Users open and shut a centrifuge's lid by this part at its front edge. An upward pull of 150 N may act on it, 200 mm from the rotor axis, while the lid is locked.

Measure from the rotor axis, y to the rear, and from the lid's flat top, z = 0.

- The lid is 6 mm thick, with its edge at radius 190 mm.
- The lock's striker, a 1.9 mm plate, lies on the lid under your part, within x ±28 and y -198.5 to -163.5. At its front a 27 mm wide leg bends down past the lid's edge.
- Lid and striker share two 4.5 mm holes at (±21, -170).
- Screw heads on the console pass below at z -18.

Fingers need a ledge in front of the lid. It is wiped with water and 70% ethanol. Quantity: 3,000 a year.

The grip must cover the striker, give the fingers a ledge and hold 150 N. It is a hollow moulding of 81 x 44.5 mm with 2.5 mm walls, which overhangs the lid's edge by 14.5 mm. Its sides have 2° of draft, and its skirt follows the lid's edge with at least 0.5 mm of play.

The pull pries the grip about its rear edge at y -160. The screws lie only 10 mm in front of that edge and the pull 40 mm, so they take 150 × 40 / 10 = 600 N, 300 N each. Two bosses stand on the striker, each with a hexagon pocket for an M4 nut. Under the nut 1.1 mm of plastic remains, and 300 / (24 × 1.1) = 11 MPa shears it. Glass-filled PA6 carries that and stays stiff.

The pockets are 5 mm deep, so the 3.2 mm nuts sit below the surface and cannot turn. An apron 58 mm wide hangs in front of the striker to z -12.

CAD program (build123d, mm):

```python
"""Grip. Here the lid's flat top is at z = 222.5, not 0; x and y are the brief's."""

from build123d import *

SHEET = 1.9
RING_TOP = 216.5
LID_R, LID_T, LID_Z = 190, 6, RING_TOP
LID_TOP = LID_Z + LID_T
GRIP_W, GRIP_Y, GRIP_H, GRIP_BOLTS, NUT_POCKET = 81, (-204.5, -160), 8, [(-21, -170), (21, -170)], 5
GRIP_RIM = (LID_R + 0.9, LID_R + 0.5)  # the grip's skirt ends on this cone round the lid's edge
WALL = 2.5
UP = (Align.CENTER, Align.CENTER, Align.MIN)
CUT = Mode.SUBTRACT


def grip_body(inset, low):
    with BuildPart() as body:
        with BuildSketch(Plane.XY.offset(low)):
            with Locations((0, sum(GRIP_Y) / 2)):
                RectangleRounded(GRIP_W - 2 * inset, GRIP_Y[1] - GRIP_Y[0] - 2 * inset, 14 - inset)
        extrude(amount=LID_TOP + GRIP_H - inset - low, taper=2)
        fillet(body.edges().group_by(Axis.Z)[-1], 4 - inset)
    return body.part


with BuildPart() as grip:
    add(grip_body(0, LID_Z))
    add(grip_body(WALL, LID_Z), mode=CUT)
    with Locations((0, 0, LID_Z)):
        Cone(*GRIP_RIM, LID_T, align=UP, mode=CUT)
    with BuildSketch(Plane.XY.offset(LID_TOP + GRIP_H - WALL)):  # apron before the striker
        with Locations((0, GRIP_Y[0] + WALL)):
            Rectangle(58, 2)
    extrude(amount=-17.5, taper=0.7)
    with Locations(*[(x, y, LID_TOP + SHEET) for x, y in GRIP_BOLTS]):
        Cone(6, 6.2, GRIP_H - SHEET - 1, align=UP)
        Cylinder(2.25, 10, mode=CUT)
    with BuildSketch(Plane.XY.offset(LID_TOP + GRIP_H)):
        with Locations(*GRIP_BOLTS):
            RegularPolygon(3.7, 6, major_radius=False)
    extrude(amount=-NUT_POCKET, taper=1, mode=CUT)

result = grip.part
```
